All of a robot's outside connections meet on one panel at the back of its base. Zero is the panel's middle across and the base's underside; sizes are across, positive to the left as seen from behind the robot, then up. The base has an opening from -57 to 57 and 11 to 174, with M4 threads at ±61 by 12, 93 and 174.

- Main socket at (-28, 62): body 28 x 60, M4 on 32 x 83. Its plug and cable stand out 128 mm and may be pulled sideways with 100 N.
- User socket at (33, 33): Ø24, four M3 on a 42 circle at 45°.
- Air couplings M10x1 at (17, 161) and (-9, 161).
- Blanking caps at (-14, 129) and (-41, 129): Ø17.5, M3 on 18 x 20.
- Push-in plug, Ø20, at (42, 158).
- Battery board, 40 x 84, passing through at (27, 99); its lid takes M3 on 49 x 60.

Once it is mounted nobody can reach behind it. Dry and dusty; 1,500 a year.

Since no hand gets behind the panel, every fitting but the push-in plug has to screw into the panel itself. That sets the thickness. In 4.76 mm of mild steel an M10x1 coupling gets nearly five threads and an M4 nearly seven, so no nuts are needed. The blank is cut by laser, tapped in a jig and powder coated, but left bare under the main socket's flange, which earths it. It stays flat.

The plate is 132 x 176 mm with 5 mm corners. It laps the opening by 6 to 9 mm all round, enough for the six fixing screws and to keep dust out.

A 100 N pull at the end of the plug gives 12.8 N m. Across the narrow 32 mm spacing two screws share it, 200 N each, which M4 threads in steel carry easily.

The main socket's cut-out is 35 x 61 mm. The battery window is 41.5 x 85.5, so the board passes with 0.75 mm on every side and can't catch behind the edge.

CAD program (build123d, mm):

```python
"""Connector panel. x is across and y is up, from the brief's zero. The outer face is at z = 0, and z runs into the base."""

import math
from collections import defaultdict, namedtuple
from build123d import *

PITCH = {2: 0.4, 3: 0.5, 4: 0.7, 5: 0.8, 6: 1, 8: 1.25, 10: 1.5, 12: 1.75}
CLEAR = {2: 2.4, 3: 3.4, 4: 4.5, 5: 5.5, 6: 6.6, 8: 9, 10: 11, 12: 13.5}
CENTRE = ((0, 0),)


def polar(radius, angle, about=(0, 0)):
    return (about[0] + radius * math.cos(math.radians(angle)), about[1] + radius * math.sin(math.radians(angle)))


def ring(count, circle, start=0, about=(0, 0)):
    return tuple(polar(circle / 2, start + 360 * k / count, about) for k in range(count))


def grid(us, vs):
    return tuple((u, v) for u in us for v in vs)


def oblong(u0, u1, v0, v1, radius):
    return ((u0, v0, radius), (u1, v0, radius), (u1, v1, radius), (u0, v1, radius))


PANEL_THICK = 4.76
PANEL_EDGE = oblong(-66, 66, 5, 181, 5)
PANEL_SCREWS = grid((-61, 61), (12, 93, 174))
MAIN_SOCKET, USER_SOCKET, PANEL_PLUG = (-28, 62), (33, 33), (42, 158)
AIR_PORTS = ((17, 161), (-9, 161))
PANEL_CAPS, CAP_HOLE, CAP_SCREWS = ((-14, 129), (-41, 129)), 18, grid((-9, 9), (-10, 10))
MAIN_SOCKET_SCREWS = grid((MAIN_SOCKET[0] - 16, MAIN_SOCKET[0] + 16), (MAIN_SOCKET[1] - 41.5, MAIN_SOCKET[1] + 41.5))  # size 10B: M4 on 83 x 32
USER_SOCKET_SCREWS = ring(4, 42, 45, USER_SOCKET)
BOARD = (40, 84)
BOARD_AT = (27, 99)
BATTERY_SCREWS = grid((-24.5, 24.5), (-30, 30))
WAY = {"+X": Vector(1, 0, 0), "-X": Vector(-1, 0, 0), "+Y": Vector(0, 1, 0), "-Y": Vector(0, -1, 0), "+Z": Vector(0, 0, 1), "-Z": Vector(0, 0, -1)}


def level_plane(way, level):
    """The plane across an axis at a level. Its sketch coordinates are (y, z), (x, z) or (x, y)."""
    return {"X": Plane.YZ.offset(level), "Y": Plane.XZ.offset(-level), "Z": Plane.XY.offset(level)}[way[1]]


def on(way, level, point=(0, 0), turn=0):
    """A place on that plane, with its z along the way and its x at an angle in the sketch."""
    plane = level_plane(way, level)
    along = plane.from_local_coords(polar(1, turn)) - plane.origin
    return Location(Plane(plane.from_local_coords(tuple(point[:2])), along, WAY[way]))


def outline(corners, grow=0):
    """A sketch through corners (u, v, radius)."""
    with BuildSketch() as sketch:
        with BuildLine():
            Polyline(*[c[:2] for c in corners], close=True)
        make_face()
        for u, v, radius in corners:
            if radius:
                fillet(sketch.vertices().sort_by_distance((u, v, 0))[0], radius)
        if grow:
            offset(amount=grow)
    return sketch.sketch


def prism(sketch, way, level, height, taper=0, mode=Mode.ADD):
    """Extrudes a sketch from a level along the way."""
    face = (level_plane(way, level) * sketch).face()
    return extrude(face if face.normal_at().dot(WAY[way]) > 0 else -face, height, taper=taper, mode=mode)


def turned(profile, mode=Mode.ADD):
    """Revolves a profile of (diameter, z) about z."""
    points = [(d / 2, z) for k, (d, z) in enumerate(profile) if (d, z) != profile[k - 1]]
    with BuildSketch(Plane.XZ) as sketch:
        with BuildLine():
            Polyline(*points, close=True)
        make_face()
    return revolve(sketch.sketch.faces(), Axis.Z, mode=mode)


def creases(shape, sharpest=180):
    """The edges at which faces meet at an angle, up to the sharpest."""
    normals = defaultdict(list)
    for face in shape.faces():
        for edge in face.edges():
            normals[edge].append(face.normal_at(edge @ 0.5))
    return [edge for edge, sides in normals.items() if 8 < sides[0].get_angle(sides[-1]) < sharpest]


Flat = namedtuple("Flat", "name way level edge height tilt", defaults=(12, 0))
Bore = namedtuple("Bore", "name way level depth d points lead tilt", defaults=(CENTRE, 0, 0))
Drilled = namedtuple("Drilled", "name way level depth d points tilt", defaults=(0,))
Tapped = namedtuple("Tapped", "name way level depth d points tilt fine", defaults=(0, 0))
Reamed = namedtuple("Reamed", "name way level depth d points tilt", defaults=(0,))
BackFace = namedtuple("BackFace", "name way level depth d disc points tilt", defaults=(CENTRE, 0))
BackChamfer = namedtuple("BackChamfer", "name way level depth d points tilt", defaults=(CENTRE, 0))
POINT = 0.182  # height of a 140 degree drill point, in diameters


def pilot(cut):
    """The drill that goes before a tap or reamer, and its full depth."""
    if isinstance(cut, Tapped):
        pitch = cut.fine or PITCH[cut.d]
        return round(cut.d - pitch + 0.01, 1), cut.depth + 2 * pitch
    return (cut.d - 0.2, cut.depth + 1) if isinstance(cut, Reamed) else (cut.d, cut.depth)


def removed(cut):
    """The metal that one machined feature takes away."""
    with BuildPart() as tool:
        if isinstance(cut, Flat):
            prism(outline(cut.edge), cut.way, cut.level, cut.height)
        elif isinstance(cut, (Bore, BackFace)):
            lead = getattr(cut, "lead", 0)
            turned([(0, 0), (cut.d + 2 * lead, 0), (cut.d, -lead), (cut.d, -cut.depth), (0, -cut.depth)])
        elif isinstance(cut, BackChamfer):
            turned([(0, -1), (cut.d + 2 * cut.depth + 2, -1), (cut.d - 2, cut.depth + 1), (0, cut.depth + 1)])
        else:
            drill, deep = pilot(cut)
            turned([(0, 0.5), (cut.d, 0.5), (cut.d, -cut.depth), (drill, -cut.depth), (drill, -deep), (0, -deep - POINT * drill)])
    spots = [Location()] if isinstance(cut, Flat) else [on(cut.way, cut.level, p) for p in cut.points]
    return [Rot(0, cut.tilt, 0) * spot * tool.part.solid() for spot in spots]


def machine(cuts):
    for kinds in ((Flat,), (Bore, BackFace), (BackChamfer, Drilled, Tapped, Reamed)):
        if tools := [tool for cut in cuts if isinstance(cut, kinds) for tool in removed(cut)]:
            add(tools, mode=Mode.SUBTRACT, clean=False)


def about(points, middle):
    return tuple((u + middle[0], v + middle[1]) for u, v in points)


Sheet = namedtuple("Sheet", "flat thick cuts bends", defaults=((), ()))


def k_factor(radius, thick):
    return 0.38 if radius <= thick else 0.43 if radius <= 3 * thick else 0.5


def allowance(angle, radius, thick):
    return math.radians(abs(angle)) * (radius + k_factor(radius, thick) * thick)


def holes(diameter, points):
    with Locations(*points):
        Circle(diameter / 2, mode=Mode.SUBTRACT)


def through(name, thick, size, points, fine=0):
    return Tapped(name, "+Z", thick, thick + 2 * (fine or PITCH[size]), size, points, 0, fine)


PORT_CAP_SCREWS = tuple(p for cap in PANEL_CAPS for p in about(CAP_SCREWS, cap))


def connector_panel():
    with BuildSketch() as flat:
        add(outline(PANEL_EDGE))
        holes(CLEAR[4], PANEL_SCREWS)
        holes(25, (USER_SOCKET,))
        holes(20, (PANEL_PLUG,))
        holes(CAP_HOLE, PANEL_CAPS)
        with Locations(BOARD_AT):
            RectangleRounded(BOARD[0] + 1.5, BOARD[1] + 1.5, 1, mode=Mode.SUBTRACT)
        with Locations(MAIN_SOCKET):
            RectangleRounded(35, 61, 3, mode=Mode.SUBTRACT)
    return Sheet(flat.sketch, PANEL_THICK, [through("main socket screws", PANEL_THICK, 4, MAIN_SOCKET_SCREWS), through("air ports", PANEL_THICK, 10, AIR_PORTS, 1),
                                            through("socket, cap and battery plate screws", PANEL_THICK, 3, USER_SOCKET_SCREWS + PORT_CAP_SCREWS + about(BATTERY_SCREWS, BOARD_AT))])


sheet = connector_panel()
edge_break = 0

def band(x0, x1):
    return Pos((x0 + x1) / 2, 0) * Face.make_rect(x1 - x0, 1000)

zones = [(x - allowance(a, r, sheet.thick) / 2, x + allowance(a, r, sheet.thick) / 2, a, r) for x, a, r in sheet.bends]
flat, place = sheet.flat.face(), Location()
with BuildPart() as part:
    extrude((flat - band(zones[0][0], 2000)).faces() if zones else flat, sheet.thick, dir=(0, 0, 1))
    for (start, end, angle, radius), stop in zip(zones, [z[0] for z in zones[1:]] + [2000]):
        box = (flat & band(start, end)).bounding_box()
        hinge = Axis((start, 0, sheet.thick + radius if angle > 0 else -radius), (0, -math.copysign(1, angle), 0))
        section = Plane.YZ.offset(start) * Pos(box.center().Y, sheet.thick / 2) * Face.make_rect(box.size.Y, sheet.thick)
        revolve(place * section, hinge.located(place), abs(angle))
        place = place * Pos(hinge.position) * Rot(0, -angle, 0) * Pos(-hinge.position) * Pos(start - end, 0, 0)
        extrude((place * (flat & band(end, stop))).faces(), sheet.thick, dir=place.z_axis.direction)
    if edge_break:
        chamfer(creases(part.part), edge_break)
    machine(sheet.cuts)

result = part.part
```
